A robot's column does not stand on its own foot. It is held from behind by this upright, which rises from a moving foot plate. Datum: x up from the foot plate, y from the column's middle (mm).

- Column: flat back 136 wide; M6 threads at x 42.5, 122.5, 202.5, 282.5, 362.5, y ±22; 6 mm dowels stand out at x 82.5 and 322.5.
- Foot plate: M8 screws from below at y −30, 0, 30, and 6 mm dowels at y ±48.
- Two gussets, 15 thick and 58 deep at the foot, stand behind at y ±52.5, with M6 threads at x 50, 150, 250, 350. Their screws go in from the column's side.
- Cable-chain brackets behind: M5 pairs 20 apart, near top and bottom.
- Loads: 2,040 N vertically; in emergency stops 300 N m fore and aft or 400 N m sideways.
- 300 a year.

The foot plate's M8 screws enter this plate's lower edge, and that sets the thickness: 15 mm leaves 3.5 mm of metal on each side of the thread. The plate is 400 mm high, to reach past the top column screws, and 120 mm wide, flush with the gussets' outer faces. At that width 400 N m sideways gives 11 MPa.

It is milled from 6061-T6 plate and anodised. Outline and holes are simple cuts, and no tool is needed at 300 a year.

Ten M6 screws at 8.5 N m clamp the column with about 70,000 N. At a friction of 0.15 they hold 10,600 N against 2,040 N. A reamed hole and a short slot take the column's dowels and set it upright without jamming.

The gusset screws' heads lie under the column's flat back, so they are sunk 6.5 mm. The plate alone would bend by millimetres at the arm in an emergency stop; those eight screws bring in the gussets' depth.

The model, in CadQuery:

```python
"""Back plate."""

import cadquery as cq

PITCH = {5: 0.8, 8: 1.25}
CLEARANCE = {6: 6.6}
COUNTERBORE = {6: 11}
PIN_D, PIN_LENGTH, PIN_SUNK = 6, 20, 9  # ISO 2338
LEAD_IN, PIN_GRIP, PIN_SLOT = 0.5, 0.02, 1  # a dowel is pressed into one piece and slips into the other; the second of a pair runs in a short slot
PLATE = 12
COLUMN_LENGTH = 590
MOUNT_FIRST, MOUNT_PITCH, MOUNT_COUNT, MOUNT_Y, MOUNT_SCREW = 240, 80, 5, 22, 6
MOUNT_PINS = 280, 520
CHAIN_THREAD, CHAIN_PITCH, CHAIN_ROWS = 5, 20, (45, 365)  # for the brackets of the installer's cable chains
WIDE, HIGH, THICK = 120, 400, 15
FOOT_SCREWS, FOOT_SCREW, FOOT_PINS = (-30, 0, 30), 8, 48
GUSSET_THICK, GUSSET_ROWS, GUSSET_SCREW = 15, (50, 150, 250, 350), 6
COLUMN_GAP = 0.5
GUSSET_Y = (WIDE - GUSSET_THICK) / 2
SIDES = -1, 1


def pairs(xs, y):
    return [(x, side * y) for x in xs for side in SIDES]


def row(first, pitch, count):
    return [first + k * pitch for k in range(count)]


def tapped(plane, at, size, depth):
    """Core hole with three pitches of run-out below the full thread."""
    pitch = PITCH[size]
    return plane.pushPoints(at).cboreHole(round(size - pitch, 1), size, depth, depth + 3 * pitch)


# x up from the foot plate; z = 0 lies against the column
top = COLUMN_GAP + PLATE + COLUMN_LENGTH
hole_x, slot_x = [top - x for x in MOUNT_PINS]

part = (
    cq.Workplane("XY")
    .box(HIGH, WIDE, THICK, centered=(False, True, False))
    .edges("|Z")
    .fillet(1)
)

# column screws
part = (
    part.faces(">Z")
    .workplane(origin=(0, 0, THICK))
    .pushPoints(pairs([top - x for x in row(MOUNT_FIRST, MOUNT_PITCH, MOUNT_COUNT)], MOUNT_Y))
    .hole(CLEARANCE[MOUNT_SCREW])
)

# column dowels: the hole places, the slot sets the direction
mouth = PIN_D + 2 * LEAD_IN
part = (
    part.faces("<Z")
    .workplane(origin=(0, 0, 0))
    .pushPoints([(hole_x, 0)])
    .cskHole(PIN_D, mouth, 90)
)
part = (
    part.faces("<Z")
    .workplane(origin=(0, 0, 0))
    .center(slot_x, 0)
    .slot2D(PIN_SLOT + PIN_D, PIN_D)
    .cutBlind(-THICK)
)
part = (
    part.faces("<Z")
    .workplane(origin=(0, 0, 0))
    .center(slot_x, 0)
    .slot2D(PIN_SLOT + mouth, mouth)
    .cutBlind(-LEAD_IN, taper=45)
)

# gusset screws
part = (
    part.faces("<Z")
    .workplane(origin=(0, 0, 0))
    .pushPoints(pairs(GUSSET_ROWS, GUSSET_Y))
    .cboreHole(CLEARANCE[GUSSET_SCREW], COUNTERBORE[GUSSET_SCREW], GUSSET_SCREW + 0.5)
)

# chain brackets
part = tapped(
    part.faces(">Z").workplane(origin=(0, 0, THICK)),
    pairs(CHAIN_ROWS, CHAIN_PITCH / 2), CHAIN_THREAD, 2 * CHAIN_THREAD,
)

# foot screws
part = tapped(
    part.faces("<X").workplane(origin=(0, 0, THICK / 2)),
    [(y, 0) for y in FOOT_SCREWS], FOOT_SCREW, 20.5,
)

# foot dowels
part = (
    part.faces("<X")
    .workplane(origin=(0, 0, THICK / 2))
    .pushPoints([(side * FOOT_PINS, 0) for side in SIDES])
    .cskHole(PIN_D - PIN_GRIP, mouth, 90, PIN_LENGTH - PIN_SUNK + 1)
)

result = part
```
